- Seals three motor wires where they pass through the roof of an electronics housing, and keeps them off the metal edge.
- The roof is 2 mm thick. Its slot has round ends, is 16.9 x 6.4 mm at the underside, and narrows upward by 3 degrees a side.
- The wires are soft silicone, 4.2 mm across, in a row along the slot at 5 mm pitch.
- The motor's windings hang 2 mm above the roof. Below it there is free room.
- It goes in from below and must stay there under vibration.
- Rain, farm chemicals and washing; 0 to 45 °C outside, warmer within.
- 7,200 a year.

Rubber can be tight on both the slot and three soft wires, and EPDM stands weather and washing. The piece is pressed in a shut mould.

Its plug is 17.2 x 6.7 mm at the roof's underside, 0.3 over the slot, and tapers by the same 3 degrees. Pushed up from inside it wedges tight all round. It is 2 mm high and ends flush with the roof, so nothing rises toward the windings.

A flange 1.2 mm thick and 1.4 wider all round stops it from being pushed through and seals against the underside.

The three holes are 4.0 mm, 0.2 under the wires, at the given 5 mm pitch. That leaves 1 mm of rubber between holes, enough to keep each wire gripped separately.

CAD program (CadQuery, mm):

```python
"""Phase grommet. Pushed into the roof's slot from inside; z = 0 is the roof's underside."""

import cadquery as cq

CORE_DRAFT = 3
POD_WALL = 2
PHASE_SLOT, PHASE_PITCH, PHASE_D = (-25, 17, 6.5), 5, 4.2  # x, length, width; the three 12 AWG silicone wires in its grommet


_, length, width = PHASE_SLOT
flange = cq.Workplane("XY").slot2D(length + 3, width + 3, 90).extrude(-1.2)
plug = cq.Workplane("XY").slot2D(length + 0.2, width + 0.2, 90).extrude(POD_WALL, taper=CORE_DRAFT)
grommet = (
    flange.union(plug)
    .faces(">Z")
    .workplane(origin=(0, 0, 0))
    .rarray(1, PHASE_PITCH, 1, 3)
    .hole(PHASE_D - 0.2)
)

result = grommet
```
